This ring stops a stainless tube, 6.22 to 6.48 mm across and up to 200 HV, from being blown out of its fitting: 1.15 kN in service and 4.6 kN in a burst test at four times the pressure. In front of it lies a softer sealing ring whose rear face, the datum, has a mouth 7.7 mm across that narrows to 6.5 mm at 35° from the axis. Behind it is a nut with a 9.8 mm core and a shoulder that starts at the 6.6 mm tube hole, 1.95 mm behind the datum, and slopes forward at 75° from the axis. Tightening pushes the ring 0.64 mm into the mouth with up to 11.6 kN; only its leading end may touch the sealing ring. It stays out of the fluid but sees sterilising steam. Yearly need: 5,000.

To bite a 200 HV tube the ring must be much harder, and 316 can't be hardened through by heat treatment. I choose 17-4PH, aged to 42 HRC after turning, about twice the tube's hardness and still stainless.

The nose is slim, 7.1 mm outside a 6.5 mm bore with a 5° flank, so that it closes before the softer ring spreads. Its outer edge is rounded 0.15 mm to slide down the 35° mouth. Its inner edge stays sharp to bite, so the ring is not tumbled.

The flange is 9.5 mm across, which centres it in the nut with 0.15 mm a side, and its rear is coned to match the shoulder. With 2.4 mm of length and the flange ending at 0.8 mm, 1.09 mm is open at the start and 0.45 mm after the stroke.

A lead-in 7.1 mm wide at the rear stays wider than the nut's hole even when the ring lies off centre, so the tube can't catch on it.

The model, in CadQuery:

```python
"""Back ferrule. z = 0 is its rear edge, 1.89 mm behind the brief's datum before tightening."""

from math import radians, tan
import cadquery as cq

TUBE_BORE = 6.5  # takes 1/4 in instrument tube, 6.35 +-0.13
LEAD_IN = 0.5  # length of the chamfers that guide the tube into nut and back ferrule
DRIVE_ANGLE = 75
BACK_D, BACK_LENGTH, BACK_FLANGE = 9.5, 2.4, 0.8
BACK_NOSE, BACK_ANGLE = 7.1, 5  # slim, so that it closes on the tube before the softer front ferrule spreads
BACK_ROUND = 0.15  # the nose's outer edge slides on the cam; its inner edge stays sharp and bites
BACK_MOUTH = 7.1  # wider than the nut's bore, however the loose ferrule lies
BACK_ROOT = BACK_NOSE + 2 * (BACK_LENGTH - BACK_FLANGE) * tan(radians(BACK_ANGLE))


def cone(d1, d2, angle=45):
    """Length of a cone between two diameters, at an angle to its axis."""
    return abs(d1 - d2) / 2 / tan(radians(angle))


def half_section(*corners):
    """Outline of a turned piece from (diameter, z); z runs from the ring's rear to its nose."""
    return cq.Workplane("XZ").polyline([(d / 2, z) for d, z in corners]).close()


ferrule = (
    half_section((BACK_MOUTH, 0), (BACK_D, cone(BACK_MOUTH, BACK_D, DRIVE_ANGLE)), (BACK_D, BACK_FLANGE),
                 (BACK_ROOT, BACK_FLANGE), (BACK_NOSE, BACK_LENGTH), (TUBE_BORE, BACK_LENGTH), (TUBE_BORE, LEAD_IN))
    .revolve(360, (0, 0, 0), (0, 1, 0))
    .faces(">Z")
    .edges(cq.selectors.RadiusNthSelector(-1))
    .fillet(BACK_ROUND)
)

result = ferrule
```
